A microscope's upright holds head and lens turret over a moving stage, and pupils carry all 3.1 kg by it, with 90 x 30 mm for the fingers. From the light axis at bench level, x rearward, it stands at z = 64.5 on four M4 screws (x = 89 and 126, y = ±14.5); guides a gibbed 60 degree dovetail slide, 72.5 mm long and 26 mm wide at its mouth in the plane x = 70, from z = 64.5 to an adjustable stop at 155.7; holds two 12 mm focus bushes at x = 100, z = 112; seats the turret's 53 mm dish at x = 8.4, z = 239.6, its axis leaning 20 degrees forward, on three M3 screws at 17.5 mm radius; and takes the head's 38 mm dovetail ring at z = 250.5, to turn fully and lift off by one thumbscrew. Allow 30 N on the stage, 155 mm ahead of the guide; 20,000 a year.

Stage guide, turret and head must stay in line, so one A380 casting carries all three. At 20,000 a year a die pays, and only the foot, the guide and the head socket are milled.

The casting is hollowed from behind, leaving side walls of 4 to 5 mm in the column, a web across the column at z = 144 and seats for a separate rear cover. This keeps a part that is carried by hand light. The handle opening is 97 mm high, which leaves room for a lining.

The stage load twists the guide by 30 x 155 = 4650 N mm, or 64 N at each end of a 72.5 mm slide. About 4.6 mm of metal remains beside the groove's root, where the hollow behind runs into it, and three M2 screws through one side set the gib. The 12 mm bore is reamed through both walls in one pass, so the bushes line up.

The head socket is 2 mm longer sideways than the ring. With the thumbscrew loosened, the head slides out from under two fixed screws opposite and lifts off.

The model, in FreeCAD:

```python
"""Arm."""

import FreeCAD as App
import Part
from FreeCAD import Vector
from math import acos, cos, radians, sin, tan

UP, FRONT, NEAR, FAR = Vector(0, 0, 1), Vector(-1, 0, 0), Vector(0, -1, 0), Vector(0, 1, 0)
XY = App.Placement()
XZ = App.Placement(Vector(), App.Rotation(Vector(1, 0, 0), 90))
YZ = App.Placement(Vector(), App.Rotation(Vector(1, 1, 1), 120))
PITCH = {2: 0.4, 3: 0.5, 4: 0.7}
CAST_WALL = 3
PLASTIC_WALL = 2
STOCK = 0.3
DECK = 64.5
ARM_Y, ARM_HEAD_Y, ARM_FRONT, ARM_REAR, ARM_TOP, ARM_STEP, GUIDE_X = 22, 27, -24, 136, 258, 166.5, 70
HANDLE = [(128.5, 149.5, 18), (128.5, 246.5, 18), (89, 246.5, 18), (95, 198, 150), (89, 149.5, 18)]
ARM_FEET = [(x, y) for x in (89, 126) for y in (-14.5, 14.5)]
HATCH = App.Placement(Vector(60, 0, 230), App.Rotation(Vector(0, 1, 0), -45) * YZ.Rotation)
HATCH_SIZE, HATCH_SCREWS = (32, 30), [(-10, -2), (10, -2)]
DOVETAIL = 60  # flank angle of the stage guide, which slides on grease
GIB_H = 3.2
GIB_T = 2
GIB_ROOM = 2.2
GIB_SCREWS = (-25, 0, 25)
GIB_SEAT = (2.1, 0.6)
GUIDE_Y, GUIDE_DEEP, GUIDE_END, GUIDE_CUTTER = 13, 6.3, 156, 14
SOCKET_D = 38
SOCKET_Z = 250.5
CLAMP_Z = 254.2
SEAT_SCREW = (10, 15.4)
STOP_X = 74
SHELF_Z, NOSE_PLAN = 144, (9.2, 0)  # web across the column, middle of the nose boss
FOCUS_AT = (100, 0, 112)
RACK_W = 14
BUSH_D = 12
SHOULDER = 214.5
TILT = 20
PORT_R = 16.5
NOSE = App.Placement(Vector(PORT_R * cos(radians(TILT)), 0, SHOULDER + PORT_R * sin(radians(TILT))),
                     App.Rotation(Vector(0, 1, 0), -TILT))
TURRET_D = 57
DISH_D = 53
DISH_TOP = 20.7
DISH_SCREWS = (17.5, (0, 100, 260))


def polar(r, angle):
    return r * cos(radians(angle)), r * sin(radians(angle))


def outline(corners, by=0):
    """A wire from corners (x, y) or (x, y, radius), drawn in by a distance."""
    if sum(a[0] * b[1] - b[0] * a[1] for a, b in zip(corners, corners[1:] + corners[:1])) < 0:
        corners = corners[::-1]
    marks = []
    for before, here, after in zip(corners[-1:] + corners[:-1], corners, corners[1:] + corners[:1]):
        at = Vector(here[0], here[1], 0)
        a = (Vector(before[0], before[1], 0) - at).normalize()
        b = (Vector(after[0], after[1], 0) - at).normalize()
        r, half = here[2] if len(here) > 2 else 0, acos(a.dot(b)) / 2
        middle = (a + b).normalize()
        inward = by if b.cross(a).z > 0 else -by  # an inner corner's radius grows
        at = at + middle * (inward / sin(half))
        if r:
            r -= inward
            marks.append((at + a * (r / tan(half)), at + middle * (r / sin(half) - r), at + b * (r / tan(half))))
        else:
            marks.append((at, None, at))
    edges = []
    for (start, middle, end), following in zip(marks, marks[1:] + marks[:1]):
        if middle is not None:
            edges.append(Part.Arc(start, middle, end).toShape())
        edges.append(Part.makeLine(end, following[0]))
    return Part.Wire(edges)


def rectangle(x0, x1, y0, y1, r=0):
    return [(x0, y0, r), (x1, y0, r), (x1, y1, r), (x0, y1, r)]


def pad(corners, start, end, draft=0, on=XY):
    """Extrudes an outline from one height to another; with draft it narrows toward the end."""
    first = outline(corners).translated(Vector(0, 0, start))
    last = outline(corners, abs(end - start) * tan(radians(draft))).translated(Vector(0, 0, end))
    return Part.makeLoft([first, last], True, True).transformed(on.toMatrix())


def revolved(profile):
    """Corners (diameter, height), turned about z."""
    face = Part.Face(outline([(d / 2, z) for d, z in profile])).transformed(XZ.toMatrix())
    return face.revolve(Vector(0, 0, 0), Vector(0, 0, 1), 360)


def post(d, start, end, at=(0, 0), draft=0):
    """A round boss or core of diameter d at its start; with draft it widens toward the end."""
    return Part.makeCone(d / 2, d / 2 + (end - start) * tan(radians(draft)), end - start, Vector(at[0], at[1], start))


def block(x0, x1, y0, y1, z0, z1):
    return Part.makeBox(x1 - x0, y1 - y0, z1 - z0, Vector(x0, y0, z0))


def hole(at, along, d, depth, tap=None):
    """The drill for a hole, with the thread's (size, depth) if it is tapped."""
    upper = [(tap[0], 1), (tap[0], -tap[1]), (d, -tap[1])] if tap else [(d, 1)]
    tool = revolved([(0, 1), *upper, (d, -depth), (0, -depth - 0.3 * d)])
    return tool.transformed(App.Placement(Vector(at), App.Rotation(Vector(0, 0, 1), along * -1)).toMatrix())


def tapped(at, along, size, depth):
    step = PITCH[size]
    return hole(at, along, round(size - step, 2), depth + 2 * step, (size, depth))


def flare(depth):
    return depth / tan(radians(DOVETAIL))


GIB_SEAT_Y = GIB_T + flare(GIB_H / 2) - GIB_SEAT[1]


def gib_holes(wall):
    """Tapped from so far behind the screws' tips."""
    y = GUIDE_Y - GIB_ROOM + flare(1.4) + GIB_SEAT_Y + wall
    return [tapped((GUIDE_X + 1.4 + GIB_H / 2, y, 110 - x), NEAR, 2, wall + 0.6) for x in GIB_SCREWS]


ARM_SIDE = [(GUIDE_X - 0.8, DECK - 5), (ARM_REAR, DECK - 5), (ARM_REAR, ARM_TOP - 5, 22), (20, ARM_TOP, 200), (ARM_FRONT - 10, ARM_TOP), (ARM_FRONT - 10, 247),
            (62, 236.5, 22), (81, 198, 60), (81, ARM_STEP, 1), (GUIDE_X - 0.8, ARM_STEP, 2.5)]
DISH_ROOM = Part.makeCone(TURRET_D / 2 + 1.5, TURRET_D / 2, 13, Vector(0, 0, DISH_TOP - 13)).transformed(NOSE.toMatrix())
BOSS_HOLES = [tapped(NOSE.multVec(Vector(*polar(DISH_SCREWS[0], a), DISH_TOP)), NOSE.Rotation.multVec(UP), 3, 7.5) for a in DISH_SCREWS[1]]
HATCH_HOLES = [tapped(HATCH.multVec(Vector(x, y, 0)), HATCH.Rotation.multVec(UP), 3, 12) for x, y in HATCH_SCREWS]
REAR_RIB = (15.8, 228)
REAR_HOLES = [tapped((ARM_REAR - PLASTIC_WALL, y, z), FRONT, 3, 7) for y, z in ((0, DECK + 3.3), (0, SHELF_Z), REAR_RIB, (-REAR_RIB[0], REAR_RIB[1]))]
CLAMP_HOLES = [tapped((x, side * ARM_HEAD_Y, CLAMP_Z), Vector(0, -side, 0), 4, 13.5) for x, side in ((0, -1), (-SEAT_SCREW[0], 1), (SEAT_SCREW[0], 1))]
STOP_HOLE = tapped((STOP_X, 0, ARM_STEP - 5), UP, 3, 6)
ARM_HOLES = (BOSS_HOLES + HATCH_HOLES + REAR_HOLES + CLAMP_HOLES + [STOP_HOLE, hole((FOCUS_AT[0], -ARM_Y, FOCUS_AT[2]), FAR, BUSH_D, 2 * ARM_Y + 2)]
             + [tapped((x, y, DECK), UP, 4, 10) for x, y in ARM_FEET] + gib_holes(8.1))


def hatch_shape(play=0):
    return rectangle(play - HATCH_SIZE[0] / 2, HATCH_SIZE[0] / 2 - play, play - HATCH_SIZE[1] / 2, HATCH_SIZE[1] / 2 - play, 4 - play)


def slab(corners, deep=0):
    """A side outline, run through the arm."""
    face = Part.Face(outline(corners, deep)).translated(Vector(0, 0, -40))
    return face.extrude(Vector(0, 0, 80)).transformed(XZ.toMatrix())


def wedge(rear, front, draft=0.6):
    """A plan that narrows from the back of the arm forward."""
    half = [(ARM_REAR + x, rear + x * tan(radians(draft))) for x in (5, front - ARM_REAR)]
    return Part.Face(outline(half + [(x, -y) for x, y in half[::-1]])).extrude(Vector(0, 0, 300))


def arm_skin(deep):
    """The arm's side outline, drawn in by a depth."""
    return slab([(ARM_REAR, 0), *ARM_SIDE[2:8], (81, 0)], deep)


def hatch_recess():
    recess = pad(hatch_shape(-0.4), -12, 12, 1.5, HATCH).cut(arm_skin(PLASTIC_WALL))
    return recess.fuse(pad(rectangle(55, 68, -5.5, 5.5, 2), 226, 245, 2))  # a pin steadies the long core through this window


def rear_panel(low):
    panel = slab([(150, low), (150, 270), (124, 270), (116, 240), (116, low)])
    return panel.common(wedge(ARM_Y - 2.6, 110)).cut(arm_skin(PLASTIC_WALL))


def rear_core():
    # The die has no slanted slide, so the arm is cored from behind and closed by a cover
    lower = [(141, DECK + 6), (141, SHELF_Z - 2.3), (76, SHELF_Z - 3), (76, DECK + 6.7)]
    upper = [(141, SHELF_Z + 2.3), (141, 251.2), (47.5, 250.3), (47.5, 244.3), (66, 242.3, 26), (84, 205.5, 40), (84, 160.5, 2), (76, 160.3), (76, SHELF_Z + 3)]
    core = slab(lower).fuse(slab(upper)).common(wedge(ARM_Y - 4, 40))
    for side in (-1, 1):
        y0, y1 = sorted((side * (REAR_RIB[0] - 3), side * 25))
        core = core.cut(pad(rectangle(y0, y1, REAR_RIB[1] - 3, REAR_RIB[1] + 3, 2), ARM_REAR, 60, -0.6, YZ))
    return core.fuse(rear_panel(DECK - STOCK)).removeSplitter()


def guide_core():
    core = pad(rectangle(0.7 - GUIDE_Y, GUIDE_Y - 0.7, DECK - 5, GUIDE_END + 3, 2), GUIDE_X - 2, 82, 0.8, YZ)
    return core.fuse(pad(rectangle(-RACK_W / 2 - 0.8, RACK_W / 2 + 0.8, DECK - 5, DECK + 8), 81, 98, 1, YZ)).removeSplitter()


def nose_core():
    core = post(DISH_D - 6, 225, SOCKET_Z - 3, NOSE_PLAN, -1.5)
    core = core.common(pad(rectangle(-30, 21, -30, 30), 225, SOCKET_Z - 3, 1.5))
    for side in (-1, 1):
        y0, y1 = sorted((side * 14.2, side * 30))
        core = core.cut(pad(rectangle(1, 7.8, y0, y1, 2), 225, SOCKET_Z - 3, -1.5))
    return core


HEAD_POCKETS = [(249.2, [(29.5, -2.9, 1.2), (22, -2.9, 1.2), (18, -15, 12), (7, -24.5, 1), (14, -24.5, 20), (44, -21.8, 1.2), (44, 21.8, 1.2), (14, 24.5, 20), (-21.5, 24.5, 7),
                         (-21.5, 11, 1.2), (-18, 11, 1.2), (-12, 21, 18), (17, 21, 18), (22, 2.9, 1.2), (29.5, 2.9, 1.2)]),
                (249.2, [(-21.5, -10, 1), (-8, -24.5, 1), (-21.5, -24.5, 7)]),
                (242.8, [(41.2, -8, 20), (33.5, -22.2, 1), (44.8, -21.3, 1), (44.8, 21.3, 1), (33.5, 22.2, 1), (41.2, 8, 20)])]  # floor and outline, under the head
SOCKET_ENDS = [(0, 0), (0, -2)]  # with its thumbscrew undone, the head slides out from under the two seat screws and lifts off


def slot(ends, width, start, end, draft=0):
    """A slot along y, from one height to another; with draft it narrows toward the end."""
    (x, far), (x, near) = ends
    wires = []
    for r, z in ((width / 2, start), (width / 2 - abs(end - start) * tan(radians(draft)), end)):
        a, b = Vector(x + r, far, z), Vector(x - r, far, z)
        c, d = Vector(x - r, near, z), Vector(x + r, near, z)
        wires.append(Part.Wire([Part.Arc(a, Vector(x, far + r, z), b).toShape(), Part.makeLine(b, c),
                                Part.Arc(c, Vector(x, near - r, z), d).toShape(), Part.makeLine(d, a)]))
    return Part.makeLoft(wires, True, True)


def socket_core():
    core = post(20.6, SOCKET_Z - 3, SOCKET_Z + 0.5, draft=3)
    core = core.fuse(slot(SOCKET_ENDS, SOCKET_D - 0.8, ARM_TOP + 1, SOCKET_Z + 0.5, 3))
    for floor, corners in HEAD_POCKETS:
        core = core.fuse(pad(corners, ARM_TOP + 1, floor, 3))
    return core.removeSplitter().cut(DISH_ROOM.translated(Vector(0.5, 0, CAST_WALL)))


cores = [rear_core(), guide_core(), nose_core(), socket_core(), hatch_recess()]

arm = pad(ARM_SIDE, 0, ARM_HEAD_Y + 1, 1, XZ).fuse(pad(ARM_SIDE, 0, -ARM_HEAD_Y - 1, 1, XZ)).removeSplitter()
plan = [(ARM_REAR + 5, ARM_Y), (72, ARM_Y, 100), (15, ARM_HEAD_Y, 100), (ARM_FRONT + 1, ARM_HEAD_Y, 10), (ARM_FRONT - 1.5, 0, 100)]
plan += [(x, -y, *r) for x, y, *r in plan[-2::-1]]
arm = arm.common(pad(plan, DECK - STOCK, ARM_TOP + 1)).removeSplitter()

flanks = []
for f in arm.Faces:
    u0, u1, v0, v1 = f.ParameterRange
    if abs(f.normalAt((u0 + u1) / 2, (v0 + v1) / 2).y) > 0.3 or f.CenterOfMass.x < ARM_FRONT + 3:
        flanks.append(f)
flank_edges = [e for f in flanks for e in f.Edges]
rim = [e for e in flank_edges if e.CenterOfMass.z > DECK + 1 and sum(e.isSame(other) for other in flank_edges) == 1]
arm = arm.makeFillet(1.5, rim)

boss = Part.makeCone(DISH_D / 2 - 0.3, DISH_D / 2, 18, Vector(0, 0, DISH_TOP)).transformed(NOSE.toMatrix())
arm = arm.fuse(boss.common(block(-40, 60, -40, 40, 200, SOCKET_Z))).removeSplitter()
for side in (-1, 1):
    arm = arm.cut(pad(HANDLE, side * (ARM_Y + 1), 0, 1.5, XZ))
arm = arm.cut(cores).removeSplitter()
arm = arm.cut(DISH_ROOM)

arm = arm.cut([block(0, 140, -30, 30, 60, DECK), block(GUIDE_X - 2, GUIDE_X, -30, 30, DECK, ARM_STEP + 1)])
r = GUIDE_CUTTER / 2 - flare(GUIDE_DEEP)
arm = arm.cut(pad(rectangle(-GUIDE_Y, GUIDE_Y, DECK - 20, GUIDE_END + r, r), GUIDE_X, GUIDE_X + GUIDE_DEEP, DOVETAIL - 90, YZ))
arm = arm.cut(slot(SOCKET_ENDS, SOCKET_D, SOCKET_Z, ARM_TOP + 1))
arm = arm.cut(ARM_HOLES)

result = arm.removeSplitter()
Part.show(result)
```
